- Holds a piston pump's rotating group and bolts it to a backhoe loader's transmission. Depths run from the mounting face, offsets from the shaft's axis.
- Mounting: SAE J744 C, pilot 127 x 12.7 mm, 14.3 mm slots on a 114.5 mm square.
- Shaft seal 52 x 7 mm, replaceable from the front.
- Steel bearing cup, 62 mm, 7 to 21 mm deep.
- Two cradle shells, 50 mm outside radius, 39.5 mm to either side; centre 77.1 mm deep, 7 mm toward the control side.
- End cover at 166 mm: four M14 screws on 100 x 110 mm.
- Control piston, 28 mm, 250 bar, leaning 20°, 91 mm out at 158 mm; compensator pad 82 mm out.
- Barrel, 102 mm across, turns inside.
- Thrust 35.4 kN, 21 mm toward the pressure side. Case 2 bar, drain 7/8-14 UNF.
- Oil -25 to 90 °C, mud outside.
- 3,000 a year; patterns affordable, permanent dies not.

The bearing cup settles the metal. From 20 to 90 °C a 62 mm aluminium seat would grow 62 × 70 × 0.0000115 = 0.05 mm more than the steel cup, and the press fit is only 0.03 mm. So the housing is ductile iron, sand cast round one core, which needs patterns but no dies.

The control bore runs in a boss of 23 mm radius. Its 9 mm wall bears 25 × (23² + 14²) / (23² - 14²) = 54 MPa, and by estimate 62 at its thinnest, still to be tested.

Behind the mounting slots the body's corners are scooped out for bolt heads and washers. Toward the joint they swell again round the cover's screw holes. The two on the pressure side take 71% of the thrust, 12.6 kN each.

Bearing seat, cradle seats and joint are all reached from the open rear, so one set-up cuts them true to each other. The seal's bore opens through the pilot and has a circlip groove, so the seal changes from outside.

The part in build123d (millimetres):

```python
"""Housing."""

import math
from collections import namedtuple
from functools import cache
from build123d import *

FLANGE, FLANGE_T = 144, 18
PILOT_D, PILOT_H = 126.97, 12.7
BOLT_SQUARE, BOLT_SLOT, SLOT_END, SLOT_TIP_R = 114.5, 14.3, 92.5, 1  # the slots' tips are blunted, so far from the axis
SLOT_CHAMFER = 16  # across a slot's chamfer, under the bolt's head
STOCK = 2.5
GRIP = 0.02
LEAD_IN = 0.4
EDGE_BREAK, EDGE_R = 0.5, 1.5  # on the castings' outer edges: where they are cut, and where they are left as cast
JOINT_Z = -166
FOOT_X, FOOT_Y = 70, 71
SCOOP = [(35, 69), (38, 54), (54, 39), (66, 36)]  # one corner of the body: behind a mounting bolt,
WAIST = [(37, 69), (48, 61), (58, 52), (66, 43)]  # half way down,
FOOT = [(44, FOOT_Y), (58, 69), (67, 59), (FOOT_X, 44)]  # and round a cover screw
CORNER_BLENDS = (4, 5.5, 5.5, 4)
SCOOP_Z, FOOT_Z, FLARE_Z = (-36, -71), (-128, -152), (-27, -14)
FLARE = [(3, 0), (0.5, 0.5), (0.5, 0.5), (3, 3)]  # into the flange; it leaves room for a 27 mm washer
RIDGE_Y, RIDGE_HALF, RIDGE_Z, BOSS_R, BOSS_LEAN, BOSS_Z = -92, 18, (-1, -27), 23, 20, (-88, -140)
CONTROL = Pos(0, -91, -158) * Rot(-BOSS_LEAN, 0, 0)  # mouth of the control bore, z pointing in
DRAIN = Rot(0, 0, -45) * Pos(0, -74, -119) * Rot(90, 0, 0)
FILLER = Pos(0, -90, -41) * Rot(90, 0, 0)
SPOT_D, SPOT_CLEAR = 35, 12
PAD_X, PAD_Y, PAD_EDGE, PAD_TOP = 52, -82, 76, -88
CASE_R, CASE_FLOOR, FLOOR_Z = 58.5, -22.5, -21
ARM_ROOM_R, ARM_ROOM_END = 14.5, -104
SEAL_D = 52
SEAL_W = 7
SEAL_Z = 0
FRONT_CUP_Z = -7
THROAT_D = 46
COVER_SCREWS = [(x, y) for x in (-50, 50) for y in (-55, 55)]
DOWELS = [(-36, -62), (62, 38)]
Port = namedtuple("Port", "d pitch mouth seat lean tapped stud neck neck_l ring")
UNF_7_8 = Port(22.23, 1.814, 23.95, 2.5, 15, 20.5, 12.7, 19.6, 3.2, (19.18, 2.46))  # SAE J1926 -10, case drain; tapped through
M22 = Port(22, 1.5, 23.8, 2.4, 15, 15.5, 15, 19.8, 3, (19.3, 2.2))
M30 = Port(30, 1.5, 31.8, 2.4, 15, 15.5, 14, 27.8, 3, (27.3, 2.2))
WAY_D, LONG_WAY_D, EXPANDER_D, EXPANDER_L = 4, 5, 7, 7.5
FEED_X = 36
FEED_Y = -61.5
SERVO_X, SERVO_Y, SERVO_Z = 44, -73, -144.5
PORT_PITCH = 9.5
P_Z, A_Z, B_Z, T_Z = (-105 - k * PORT_PITCH for k in range(4))
T_RISE = 10
SWASH = 18
BALLS_Z = -76  # where the plane of the pistons' balls crosses the shaft, at full angle
PIN_D = 4
SWASH_HALF = 49.5
SWASH_BACK = 30
CRADLE_Y = -7  # off the shaft's axis: the pistons' thrust turns the plate onto stroke, against the cradle's friction
GUIDE_DROP = -2 * CRADLE_Y * math.tan(math.radians(SWASH / 2))  # from full angle to none
CRADLE_Z = BALLS_Z - GUIDE_DROP / 2
CRADLE_R, SHELL_T, SHELL_W, SHELL_X = 47.5, 2.5, 15, 39.5  # the section of a wrapped bush 95 x 100 x 15, ISO 3547
SHELL_PIN = 16
SADDLE_X = 31.5
SADDLE_Y = (-38.5, 17)
BIAS_Y = -58
BIAS_SEAT = 8
BIAS_TOP = -12.5
BIAS_WASHER = (16, 22, 1.5)  # DIN 988; it rocks on the arm, and keeps the spring's end square as the plate swings
STOP_PINS, STOP_Z = [(-19, -40), (19, -40)], BALLS_Z - GUIDE_DROP + SWASH_BACK
CONTROL_D = 28
VALVE_Z = -175
EARS = [(x, z) for x in (-17, 17) for z in (44, 80)]
BIAS_SPRING = (2.6, 22, 9.5, 71, BIAS_TOP - BALLS_Z - BIAS_SEAT - BIAS_WASHER[2])
FRONT_BEARING = (35, 62, 18, 18, 14, 5.7, 22, 17, 15.2, -78, 89.5)
FRONT_RELIEF = (55, 4)
OIL_NOTCH = 10
FRONT_SEAT_D = FRONT_BEARING[1] - 0.03
UP = (Align.CENTER, Align.CENTER, Align.MIN)
FLIP = Rot(180, 0, 0)
FACING = {"+X": Rot(0, 90, 0), "-X": Rot(0, -90, 0), "-Y": Rot(90, 0, 0), "+Y": Rot(-90, 0, 0), "-Z": FLIP}


def turned(profile):
    """A closed profile of (r, z) about z; a third number is the radius of the arc that ends there."""
    with BuildPart() as piece:
        with BuildSketch(Plane.XZ):
            with BuildLine():
                for a, b in zip(profile, profile[1:] + profile[:1]):
                    RadiusArc(a[:2], b[:2], b[2]) if len(b) > 2 else Line(a[:2], b)
            make_face()
        revolve(axis=Axis.Z)
    return piece.part


def cut(places, steps, point=False, clear=0, lead=0):
    """Stepped holes of (diameter, depth), down from each place; clear carries the mouth outward, and lead chamfers it."""
    profile, z = [(0, clear), *[(steps[0][0] / 2 + lead, 0)] * bool(lead)], clear - lead
    for d, depth in steps:
        profile += [(d / 2, z), (d / 2, -depth)]
        z = -depth
    tool = turned(profile + [(0, z - point * d / 2 * math.tan(math.radians(20)))])
    with Locations(*places):
        add(tool, mode=Mode.SUBTRACT)


def tapped(d, pitch, depth):
    return [(d, depth), (round(d - pitch, 1), round(depth + 1.6 * pitch, 1))]


def port(size, depth):
    """Thread and tap hole of a port."""
    return [(size.d, size.tapped), (round(size.d - size.pitch, 1), depth)]


def cut_port(places, size, depth, point=False):
    """A port with its sealing cone."""
    r = size.mouth / 2 - size.seat * math.tan(math.radians(size.lean))
    cut(places, port(size, depth), point)
    with Locations(*places):
        add(turned([(0, 0), (size.mouth / 2, 0), (r, -size.seat), (0, -size.seat - r)]), mode=Mode.SUBTRACT)


def outline(corners):
    """A face from (x, y, radius) corners."""
    with BuildSketch() as face:
        Polygon(*[c[:2] for c in corners], align=None)
        for x, y, r in corners:
            if r:
                fillet(face.vertices().sort_by_distance((x, y, 0))[0], r)
    return face.sketch


def both_sides(half):
    return half + [(-c[0], *c[1:]) for c in reversed(half) if c[0]]


def rim(part, place):
    """The longest outline of the faces that lie in a place's plane."""
    faces = part.faces().filter_by(Plane(place)).filter_by(lambda f: abs(Plane(place).to_local_coords(f.center()).Z) < 0.01)
    return faces.wires().sort_by(SortBy.LENGTH)[-1].edges()


def ramp(z, start, end):
    return min(max((z - start) / (end - start), 0), 1)


def ease(z, start, end):
    t = ramp(z, start, end)
    return t * t * (3 - 2 * t)


def body_section(z):
    """The housing's outline at z: corners scooped for the bolts and swelling to the cover screws; the ridge grows into the control boss."""
    key, share = (SCOOP, 1 - ramp(z, *SCOOP_Z) ** 2) if z > FOOT_Z[0] else (FOOT, ease(z, *FOOT_Z))
    flare, risen, grown = ease(z, *FLARE_Z), ease(z, *RIDGE_Z), ease(z, *BOSS_Z)
    corner = [(a + (c - a) * share + dx * flare, b + (d - b) * share + dy * flare, s) for (a, b), (c, d), (dx, dy), s in zip(WAIST, key, FLARE, CORNER_BLENDS)]
    crest = CONTROL.position.Y - BOSS_R / math.cos(math.radians(BOSS_LEAN)) + (z - CONTROL.position.Z) * math.tan(math.radians(BOSS_LEAN))
    half, back = RIDGE_HALF + (BOSS_R - RIDGE_HALF) * grown, corner[0][1] + 0.6
    tip = (crest + RIDGE_Y - math.hypot(crest - RIDGE_Y, 3)) / 2 * risen - (back + 1) * (1 - risen)
    right = [(0, tip - 0.3, 0.4), (half, tip + 0.2, 2 + 3 * risen + (BOSS_R - 6) * grown), (half + 7 - 5 * risen, -back, 3 + 4 * risen), *[(x, -y, s) for x, y, s in corner], *corner[::-1], (0, back + 0.4, 1)]
    points = [(Vector(x, y, z), s) for x, y, s in both_sides(right)]
    blends = [(p + (a - p).normalized() * s, p, p + (b - p).normalized() * s) for (a, _), (p, s), (b, _) in zip(points[-1:] + points, points, points[1:] + points[:1])]
    return Wire([e for a, b in zip(blends, blends[1:] + blends[:1]) for e in (Edge.make_bezier(*a, weights=[1, 0.75, 1]), Edge.make_line(a[2], b[0]))])


@cache
def housing_casting():
    """Solid, with its stock; parted at x = 0."""
    top, bottom, lean = -4, JOINT_Z - 2 * STOCK, FLANGE / 2 * math.tan(math.radians(1))
    with BuildPart() as casting:
        add(Solid.make_loft([body_section(top + (bottom - top) * k / 30) for k in range(31)]))
        with BuildSketch(Plane.YZ):  # flange
            add(outline(both_sides([(FLANGE / 2 + lean / 2, -FLANGE_T - lean / 2, 3), (FLANGE / 2 + lean / 2, STOCK + lean, 0)])))
        extrude(amount=FLANGE / 2, both=True, taper=1)
        with Locations((0, 0, STOCK - 1)):
            Cylinder(PILOT_D / 2 + STOCK, PILOT_H + 4, align=UP)
        with BuildSketch(Plane.YZ.offset(10)):  # compensator pad
            add(outline([(PAD_Y - STOCK - lean, bottom - 1, 0), (-50, bottom - 1, 0), (-50, PAD_TOP + lean, 4), (PAD_Y - STOCK - lean, PAD_TOP + lean, 2)]))
        extrude(amount=PAD_EDGE - 10, taper=1)
        with BuildSketch(Plane.YZ):  # draft of both ends
            with Locations((0, (PILOT_H + JOINT_Z) / 2)):
                Rectangle(2 * FLANGE, PILOT_H - JOINT_Z + 2 * (STOCK + lean))
        extrude(amount=PAD_EDGE + 1, both=True, taper=1, mode=Mode.INTERSECT)
        lower = [rim(casting.part, Pos(x * FLANGE / 2, 0) * FACING["+X"]).sort_by(Axis.Z)[0] for x in (-1, 1)]
        fillet([*lower, *rim(casting.part, Pos(PAD_EDGE, 0) * FACING["+X"])], EDGE_R)
    return casting.part


@cache
def housing_core(prints=0):
    with BuildPart() as core:
        with Locations((0, 0, JOINT_Z - 2 * STOCK - prints)):
            Cylinder(CASE_R, CASE_FLOOR - JOINT_Z + 2 * STOCK + prints, align=UP)
        fillet(core.edges().sort_by(Axis.Z)[-1], 4)
        with BuildSketch(Plane.YZ.offset(SADDLE_X - 2)):  # saddles of the cradle
            with Locations((SADDLE_Y[0], CRADLE_Z)):
                Rectangle(SADDLE_Y[1] - SADDLE_Y[0], -CRADLE_Z, align=Align.MIN)
            with Locations((CRADLE_Y, CRADLE_Z)):
                Circle(CRADLE_R, mode=Mode.SUBTRACT)
        saddle = extrude(amount=CASE_R, mode=Mode.SUBTRACT)
        mirror(saddle, Plane.YZ, mode=Mode.SUBTRACT)
        with BuildSketch(Plane.XY.offset(ARM_ROOM_END)):  # room for the swashplate's arm
            with Locations((0, BIAS_Y + 3)):
                SlotCenterToCenter(10, 2 * ARM_ROOM_R, rotation=90)
        extrude(amount=CASE_FLOOR - 5 - ARM_ROOM_END)
        with Locations((0, BIAS_Y, CASE_FLOOR - 6)):  # pocket of the bias spring
            Cone(ARM_ROOM_R - 1, BIAS_SPRING[1] / 2 + 1, BIAS_TOP - CASE_FLOOR + 6, align=UP)
        with Locations((0, 0, CASE_FLOOR - 1)):
            Cylinder(FRONT_BEARING[1] / 2 - 3, FRONT_CUP_Z - CASE_FLOOR - 1.5, align=UP)
            Cylinder(THROAT_D / 2 - 3, PILOT_H + STOCK - CASE_FLOOR + 2 + prints, align=UP)
    return core.part


def way(depth):
    """A pilot drilling, 14 diameters deep at most, whose mouth takes an expander plug."""
    return [(EXPANDER_D, EXPANDER_L), (max(LONG_WAY_D, math.ceil(depth / 14)), depth)]


HOUSING_WAYS = [  # mouth, depth
    (Pos(PAD_EDGE - 1, FEED_Y, P_Z) * FACING["+X"], PAD_EDGE - FEED_X),  # outlet pressure, across to the pad
    (Pos(PAD_EDGE - 1, SERVO_Y, A_Z) * FACING["+X"], PAD_EDGE - SERVO_X),  # control pressure: across,
    (Pos(SERVO_X, SERVO_Y, JOINT_Z) * FLIP, A_Z - JOINT_Z + 3.5),  # down,
    (Pos(PAD_EDGE - 1, SERVO_Y, SERVO_Z) * FACING["+X"], PAD_EDGE - 1),  # and under the control piston
]
WAY_MOUTHS, WAY_SINK = [place * Pos(0, 0, 1) for place, _ in HOUSING_WAYS if place.position.X > PAD_X], 2  # countersunk down to their plugs
PAD = Pos(PAD_X, PAD_Y, 0) * FACING["-Y"]
SHELLS = [Pos(x * SHELL_X, CRADLE_Y, CRADLE_Z) for x in (-1, 1)]
SHELL_PINS, PIN_DEPTH = [at * Rot(-SHELL_PIN, 0, 0) * Pos(0, 0, CRADLE_R + SHELL_T) * FLIP for at in SHELLS], 8.2  # the pins are driven home
SCREW_HOLES = ([Pos(x, y, JOINT_Z) * FLIP for x, y in COVER_SCREWS], tapped(14, 2, 23))  # their floors are flat: one lies under the drain's spot face
HOUSING_HOLES = [  # places, steps
    *[([place], way(depth)) for place, depth in HOUSING_WAYS],
    ([Pos(FEED_X, FEED_Y, JOINT_Z) * FLIP], [(LONG_WAY_D, P_Z - JOINT_Z + 3.5)]),
    ([PAD * Pos(0, P_Z)], [(WAY_D, FEED_Y - PAD_Y)]),
    ([PAD * Pos(0, A_Z)], [(WAY_D, SERVO_Y - PAD_Y)]),
    ([PAD * Pos(0, T_Z) * Rot(T_RISE, 0, 0)], [(LONG_WAY_D, 63)]),  # to the case, rising over a cover screw
    ([PAD * Pos(x, z + VALVE_Z) for x, z in EARS], tapped(6, 1, 10.5)),
    ([Pos(x, y, JOINT_Z) * FLIP for x, y in DOWELS], [(6.08, 11)]),
    ([Pos(x, y, FLOOR_Z) * FLIP for x, y in STOP_PINS], [(8 - GRIP, 40 + STOP_Z - FLOOR_Z)]),
    (SHELL_PINS, [(PIN_D, PIN_DEPTH)]),
]
HOUSING_PORTS = [(DRAIN, UNF_7_8, 24), (FILLER, M22, 22), (CONTROL * FLIP, M30, 20)]  # place, size, depth drilled
SEAL_BORE = [(SEAL_D / 2 + 0.75, PILOT_H), (SEAL_D / 2 + 0.25, PILOT_H - 1), (SEAL_D / 2 + 0.25, SEAL_Z + SEAL_W), (SEAL_D / 2, SEAL_Z + SEAL_W - 1),  # the seal passes the groove untouched
             (SEAL_D / 2, SEAL_Z), (THROAT_D / 2, SEAL_Z), (THROAT_D / 2, FRONT_CUP_Z - 4)]
RELIEF_DEPTH = FRONT_CUP_Z + FRONT_RELIEF[1] - FLOOR_Z
FRONT_SEAT = [(Pos(0, y, FLOOR_Z) * FLIP, d, depth) for y, d, depth in  # oil notch, lead-in, seat, relief
              ((1 - FRONT_BEARING[1] / 2, OIL_NOTCH, RELIEF_DEPTH), (0, FRONT_BEARING[1] + LEAD_IN, 1), (0, FRONT_SEAT_D, FRONT_CUP_Z - FLOOR_Z), (0, FRONT_RELIEF[0], RELIEF_DEPTH))]
FLOOR_POCKET = [(x * SADDLE_X, y * 50, 11) for x, y in ((1, 1), (-1, 1), (-1, -1), (1, -1))]
SHELL_SEATS = [(SHELL_X + SHELL_W / 2 + 0.5, SADDLE_Y[0] - 0.5, SADDLE_Y[1] + 0.5), (SWASH_HALF + 1, -33, SADDLE_Y[1] + 0.5)]  # to x, from y, to y; the second is room for the plate
CONTROL_DEPTH, CLIP_GROOVE, BOSS_FACE_HALF, PAD_START = 85, (55, 2.15), 38, 26
FLANGE_SLOT = both_sides([(BOLT_SLOT / 2, BOLT_SQUARE / math.sqrt(2) - BOLT_SLOT / 2, BOLT_SLOT / 2 - 0.01), (BOLT_SLOT / 2, SLOT_END, SLOT_TIP_R), (20, SLOT_END, 0), (20, SLOT_END + 30, 0)])
JOINT, PAD_STEP = Pos(0, 0, JOINT_Z) * FLIP, Pos(PAD_START, 0) * FACING["+X"]


def housing_rims(part):
    """The edges of each cut face that a hand meets."""
    pad = [e for e in rim(part, PAD) if e.center().X > BOSS_FACE_HALF + 1 and e.center().Z > JOINT_Z + 1]
    return {"flange": rim(part, Pos()), "joint": [e for e in rim(part, JOINT) if abs(e.center().X) > BOSS_FACE_HALF + 1 or e.center().Y > 0],
            "pad": [*pad, rim(part, PAD_STEP).sort_by(Axis.Y)[0]], "boss": rim(part, CONTROL).filter_by(GeomType.BSPLINE)}


def spot_rim(part, place):
    """Where the wall of a spot face comes out of the casting."""
    points = [(e, Plane(place).to_local_coords(e @ 0.5)) for e in part.edges().filter_by(GeomType.BSPLINE)]
    return [e for e, p in points if abs(math.hypot(p.X, p.Y) - SPOT_D / 2) < 0.01 and 0.01 < p.Z < SPOT_CLEAR]


@cache
def make_housing():
    with BuildPart() as housing:
        add(housing_casting())
        add(housing_core(), mode=Mode.SUBTRACT)
        add(turned([(0, PILOT_H), (PILOT_D / 2 - 1, PILOT_H), (PILOT_D / 2, PILOT_H - 1), (PILOT_D / 2, 0), (FLANGE, 0), (FLANGE, 20), (0, 20)]), mode=Mode.SUBTRACT)
        with BuildSketch(Plane.XY.offset(1)):
            with PolarLocations(0, 4, 45):
                add(outline(FLANGE_SLOT))
        extrude(amount=-FLANGE_T - 3, mode=Mode.SUBTRACT)
        with BuildSketch(Plane.XY.offset(-FLANGE_T)):
            with PolarLocations(BOLT_SQUARE / math.sqrt(2), 4, 45):
                SlotCenterPoint((10, 0), (0, 0), SLOT_CHAMFER)
        extrude(amount=2, taper=45, mode=Mode.SUBTRACT)
        split(bisect_by=Plane.XY.offset(JOINT_Z))
        with Locations(CONTROL):
            Box(2 * BOSS_FACE_HALF, 80, 30, align=(Align.CENTER, Align.CENTER, Align.MAX), mode=Mode.SUBTRACT)
        with Locations((PAD_START, PAD_Y, PAD_TOP + 5)):
            Box(60, 10, 100, align=(Align.MIN, Align.MAX, Align.MAX), mode=Mode.SUBTRACT)
        drafted = rim(housing.part, Pos()).filter_by(GeomType.BSPLINE)
        chamfer([e for edges in housing_rims(housing.part).values() for e in edges if e not in drafted], EDGE_BREAK)
        for edge in drafted:  # the flange's sides, which meet at the parting
            with Locations(Plane(edge @ 0.5, x_dir=edge % 0.5, z_dir=(0, 0, 1))):
                Box(edge.length + 2, *[EDGE_BREAK * math.sqrt(2)] * 2, rotation=(45, 0, 0), mode=Mode.SUBTRACT)
        with BuildSketch(Plane.XY.offset(FLOOR_Z)):
            add(outline(FLOOR_POCKET))
        extrude(amount=-40, mode=Mode.SUBTRACT)
        for half, low, high in SHELL_SEATS:
            with BuildSketch(Plane.YZ):
                with Locations((CRADLE_Y, CRADLE_Z)):
                    Circle(CRADLE_R + SHELL_T)
                with Locations((low, CRADLE_Z)):
                    Rectangle(high - low, -CRADLE_Z, align=Align.MIN, mode=Mode.INTERSECT)
            extrude(amount=half, both=True, mode=Mode.SUBTRACT)
        add(turned([(0, PILOT_H), *SEAL_BORE, (0, SEAL_BORE[-1][1])]), mode=Mode.SUBTRACT)
        cut([Pos(0, 0, SEAL_Z + SEAL_W) * FLIP], [CLIP_GROOVE])
        for place, d, depth in FRONT_SEAT:
            cut([place], [(d, depth)])
        cut([DRAIN, FILLER], [(SPOT_D, 0)], clear=SPOT_CLEAR)
        chamfer([e for place in (DRAIN, FILLER) for e in spot_rim(housing.part, place)], EDGE_BREAK)
        cut(WAY_MOUTHS, [(LONG_WAY_D, WAY_SINK + 1)], lead=WAY_SINK)
        cut([CONTROL * FLIP], [(CONTROL_D, CONTROL_DEPTH)])
        for places, steps in (*HOUSING_HOLES, SCREW_HOLES):
            cut(places, steps, clear=0.5)
        for place, size, depth in HOUSING_PORTS:
            cut_port([place], size, depth)
    return housing.part


result = make_housing()
```
